A two-channel optical fork sensor must read 200 counts a turn from this disc, on a 6 mm shaft that runs at up to 900 rpm in a damp indoor cabinet. The sensor's beam passes 12 mm from the shaft's axis, its gap is 3 mm wide and closes 16 mm from the axis; a 9 mm spacer below and a 12 mm washer above clamp the disc, and 600 are needed a year.

Two channels in quadrature give four counts for each slot, so 200 counts need 50 slots. At the beam's 12 mm radius their pitch is 2π x 12 / 50 = 1.51 mm. A slot of 0.75 mm makes light and dark almost equal.

The slots run from 11 to 13.8 mm radius, so the beam stays inside them despite small errors of place. At their inner ends, 0.63 mm of metal remains between them. The 30 mm outside leaves a closed rim and 1 mm to the bottom of the sensor's gap.

Stainless sheet of 0.5 mm is opaque, stays flat and does not rust. It leaves 1.25 mm on each side in the gap. Laser cutting makes bore, slots and rim in one setting, which keeps them concentric. The 6.1 mm bore centres on the shaft, and the clamp drives the disc, so it needs no key.

The model, in CadQuery:

```python
"""Encoder disc."""

import cadquery as cq

DISC_D, DISC_T, DISC_TRACK = 30, 0.5, (11, 13.8)
ENCODER_SLOTS = 50
ENCODER_SLOT = 0.75
SPACER_BORE = 6.1

disc = (
    cq.Workplane("XY")
    .circle(DISC_D / 2)
    .circle(SPACER_BORE / 2)
    .polarArray(sum(DISC_TRACK) / 2, 90, 360, ENCODER_SLOTS)
    .rect(DISC_TRACK[1] - DISC_TRACK[0], ENCODER_SLOT)
    .extrude(DISC_T)
)

result = disc
```
